Inside a shed's gable, beside the seam of its two halves, an upright carries one end of a ridge beam and stiffens the seam. Take x from the seam towards this part's side, z inward from the gable's outer face, and heights from the slab. The gable half's 0.4 mm seam flange is 50 mm deep at x = 0, with 4.5 mm holes at z = 40 and heights 1,830, 2,070, 2,310, 2,379 and 2,421. Below lies a side tube, its top at 1,786 and its faces at z = 25 and 65, with a 3.2 mm pilot in the inner face at x = 16.6, height 1,776; the gable's foot flange covers the tube from x = 3 out to z = 50. The beam's 30 mm wide underside belongs at height 2,361, and the beam starts at z = 26. Roof sheets fall at 27.5° from 2,452 at the seam. Snow presses with 120 N, and wind lifts as much. Yearly need: 20,000.

The 120 N is small; what shapes this piece is standing on the tube, holding on to it and offering the beam a seat. A channel does all three. It is roll-formed from 1.2 mm galvanised steel, 666 mm long, about 66 mm deep and 31 mm wide, with its ends notched in the flat.

The web lies against the seam flange and takes the five bolts in 4.5 mm holes. It ends at 1,786 and stands directly on the tube, in the gap beside the gable's foot flange. The outer flange starts 4 mm higher to clear that flange.

The inner flange runs 20 mm further down behind the tube, where one screw through a 5 mm hole takes the uplift in shear. At the top the same flange stops at 2,361, and its end is the beam's seat, so the bolts only locate the beam and hold it down. The web and outer flange go on to 2,432, which keeps the flange's corner about 3 mm under the falling roof.

CAD program (FreeCAD, mm):

```python
"""Right centre upright; it stands right of the seam, seen from outside.

Drawn with the brief's x and z, and y as height; the last step then mirrors it, so the finished part lies at negative x.
"""

from math import radians, tan
import FreeCAD as App
import Part
from FreeCAD import Vector

SKIN = 0.4
SPLICE = 1.2
CLEAR = 5
BOLT_HOLE = 4.5
HALF_WIDTH = 1425
WALL_TOP = 1786
HEAD_ROW = WALL_TOP - 10
RAIL = 20
LINTEL = WALL_TOP - RAIL
TUBE_W = 40
ROOF_ANGLE = 27.5
APEX = 2452
TAN = tan(radians(ROOF_ANGLE))
RIDGE = SKIN + SPLICE
BEAM_H = 90
BEAM_BOLTS = (30, 72)
GABLE_FACE = 1450
GABLE_FIX = 40
UPRIGHT_W, UPRIGHT_TOP, SEAM_BOLTS = 30, 2432, [1830, 2070, 2310]


def block(x=(-2000, 2000), y=(-2000, 2000), z=(-3000, 3000)):
    size = [b - a for a, b in (x, y, z)]
    return Part.makeBox(*size, Vector(x[0], y[0], z[0]))


def roof_z(y):
    return APEX - y * TAN


RIDGE_BOLTS = [roof_z(RIDGE) - z for z in BEAM_BOLTS]
TUBE_FACE = GABLE_FACE - HALF_WIDTH
UPRIGHT_BACK = TUBE_FACE + TUBE_W


def long_edges(shape, x):
    """The full-height edges that stand at x"""
    return [
        e for e in shape.Edges
        if e.Length > UPRIGHT_TOP - LINTEL - 0.1 and all(abs(v.X - x) < 0.001 for v in e.Vertexes)
    ]


def make_centre_upright():
    """Its web stands on the side tube. Its inner flange reaches down behind the tube, and ends as a seat for the beam"""
    edge, back = RIDGE + UPRIGHT_W, UPRIGHT_BACK + SPLICE
    corners = [
        (edge, SKIN), (SKIN, SKIN), (SKIN, back), (edge, back),
        (edge, UPRIGHT_BACK), (RIDGE, UPRIGHT_BACK), (RIDGE, RIDGE), (edge, RIDGE),
    ]
    outline = Part.makePolygon([Vector(x, LINTEL, z) for x, z in corners + corners[:1]])
    channel = Part.Face(outline).extrude(Vector(0, UPRIGHT_TOP - LINTEL, 0))
    channel = channel.makeFillet(SPLICE, long_edges(channel, RIDGE))
    channel = channel.makeFillet(2 * SPLICE, long_edges(channel, SKIN))

    seam_holes = [
        Part.makeCylinder(BOLT_HOLE / 2, 6, Vector(RIDGE - 3, y, GABLE_FIX), Vector(1, 0, 0))
        for y in RIDGE_BOLTS + SEAM_BOLTS
    ]
    foot_hole = Part.makeCylinder(CLEAR / 2, 6, Vector(RIDGE + UPRIGHT_W / 2, HEAD_ROW, back - 3))
    return (
        channel
        .cut(block(x=(-10, RIDGE + 3), y=(0, WALL_TOP)))
        .cut(block(y=(0, WALL_TOP + 4), z=(0, 4)))
        .cut(block(y=(roof_z(RIDGE) - BEAM_H, 3000), z=(UPRIGHT_BACK - 4, 100)))
        .cut(seam_holes)
        .cut(foot_hole)
    )


result = make_centre_upright().mirror(Vector(0, 0, 0), Vector(1, 0, 0))
Part.show(result)
```
